Eleven joints on a lifting machine have pins or bars of 20 or 25 mm in plain holes of the same size, and their twelve ends without a head must be kept from sliding out. Every such end has an M10 thread in its centre for a button-head screw with a 17.5 mm head. On several joints the pin stands 1.5 mm proud of the plate. Sideways load stays below about 1 kN, when the machine stands on a slope. Mechanics remove these parts on site, in the wet, and should need only one type of spare. 2,400 are used a year.

A plain disc under the screw does the job, and having no front or back it cannot be fitted wrongly. It is laser cut from 3 mm mild steel and zinc plated, because it is handled with tools that would chip paint.

The diameter is 35 mm. It overlaps a 25 mm hole by 5 mm all round, and a 20 mm hole by more, so one spare fits all twelve places. The hole is 11 mm for the M10 screw, and the 17.5 mm head covers it.

Where a pin stands proud, the disc clamps on the pin's end and clears the plate, so tightening the screw does not pinch the joint. The 1 kN side load then reaches only the overlapping rim, a short overhang beyond the pin.

The model, in FreeCAD:

```python
"""Small pin cap."""

import FreeCAD as App
import Part
from FreeCAD import Vector

SHEET = 3
CLEAR = {3: 3.2, 4: 4.5, 5: 5.5, 6: 6.6, 8: 9, 10: 11, 12: 13.5, 16: 17.5}
PIN_S = 25
PIN_RIM = 10
PIN_THREAD = (10, 22)

diameter = PIN_S + PIN_RIM
screw = PIN_THREAD[0]
thickness = SHEET

disc = Part.makeCylinder(diameter / 2, thickness)
hole = Part.makeCylinder(CLEAR[screw] / 2, thickness + 2, Vector(0, 0, -1))

result = disc.cut(hole)
Part.show(result)
```
